Each bar of the seat lift pivots at both ends, and we need the piece in the bar that houses the bearing. Measure from the inner face of the 6 mm pivot plate towards the chair's middle. The bar is a steel box tube, 30 wide, 50 high and 2.5 mm in the wall, and lies from 14 to 44 mm. A 16 mm pin comes through the plate and runs in two bought flanged bushes, one from each end of your part. Each has a body 20 mm across and 18 long, and a flange 24 across and 2 thick. The bar swings about 36° and must not rub on the plate. With a heavy patient the plate loads the pin with up to 5 kN across its axis. Expect spilt saline and daily wiping. We use 2,400 a year.

The plate fixes the outer end: a 2 mm flange and 0.8 mm of running gap put the boss's face 2.8 mm from it. From there the boss runs 46 mm, right through the bar. It stands 11.2 mm proud on one side and 4.8 mm on the other, so it can be welded to both walls. The two bush bodies take up 36 mm and leave 10 mm between them.

That spacing matters because the plate pulls on the pin outside the bushes. Their centres are 30 mm apart and the plate is 14 mm further out, so the outer bush carries 5 × 44/30 = 7.3 kN, or 23 MPa on 16 x 20 mm.

The boss is S355 tube, 25 mm outside with a 20 mm bore. That seats the 24 mm flange fully and leaves 12.5 mm of bar above and below. It is sawn from 25 x 3 mm tube, whose 19 mm bore is opened up and reamed to 20 mm H7 after welding, because the heat distorts it. A tube bought with a 20 mm bore would leave the reamer nothing to cut, and a bush could sit loose. The bore is masked from the powder coat.

CAD program (CadQuery, mm):

```python
"""Pivot boss, as finished. z = 0 is its outer end, 2.8 mm from the plate's inner face; +z points to the plate."""

import cadquery as cq

LIFT_BUSH = 20
BOSS_D = 25
BOSS_L = 46

start = -BOSS_L
end = 0

result = (
    cq.Workplane("XY")
    .workplane(offset=start)
    .circle(BOSS_D / 2)
    .circle(LIFT_BUSH / 2)
    .extrude(end - start)
)
```
